The end of a steel shaft, connected to one side of a telephone line, pushes a spring leaf connected to the other side. This small part goes between them.

- The shaft is 7.93 mm in diameter, with an end hole 4 mm wide and 6 mm deep. The part is glued in.
- At rest the leaf's surface is 5.1 mm beyond the shaft's end. The leaf is phosphor bronze, 6 mm wide, and presses back with about 2 N.
- The shaft turns up to four times a second and slides 3 mm away from the leaf as cranking starts. The leaf leans up to 4.5° as it follows.
- Another live leaf ends 5 mm from the shaft's axis.
- It must insulate at about 100 V, indoors. 1,000 a year.

The part has to insulate and to rub on bronze without wearing quickly. Phenolic laminate does both and can be turned in small batches without a mould.

A peg 3.95 mm in diameter and 5 mm long enters the 6 mm hole, which leaves 1 mm at the bottom for glue. The head is 5 mm in diameter, wider than the hole, so the leaf presses it onto the shaft's end and not against the glue. It also stays 2.5 mm clear of the neighbouring leaf.

The head is 5.1 mm long, which sets the switch's resting position. Its outer edge is rounded by 2 mm, leaving a flat only 1 mm across. The leaf then bears close to the axis, where the turning shaft rubs least, and can tilt without riding on a sharp edge.

The part in CadQuery (millimetres):

```python
"""Shaft tip."""

from math import radians, tan
import cadquery as cq

PLAY = 0.05
POLE_L = 76
PLATE_T = 3
PLATE_Y = POLE_L / 2 + PLATE_T
SHAFT_END, TIP_D, TIP_HEAD_D, TIP_DEPTH, TIP_ROUND = 43, 4, 5, 6, 2
STACK_RISE = 44
BASE_T = 3
INSULATOR_T = 2
LEAF_T = 0.5
KNEE = 8
PUSH_REACH = STACK_RISE - KNEE
PICKUP_Y = PLATE_Y + BASE_T
LINE_Y = PICKUP_Y + LEAF_T + 2 * INSULATOR_T
LINE_LEAN = 0.6
TIP_END = LINE_Y - round(PUSH_REACH * tan(radians(LINE_LEAN)), 1)

result = (
    cq.Workplane("XY", origin=(0, 0, 1 - TIP_DEPTH))
    .circle((TIP_D - PLAY) / 2)
    .extrude(TIP_DEPTH - 1)
    .faces(">Z")
    .workplane()
    .circle(TIP_HEAD_D / 2)
    .extrude(TIP_END - SHAFT_END)
    .faces(">Z")
    .edges()
    .fillet(TIP_ROUND)
)
```
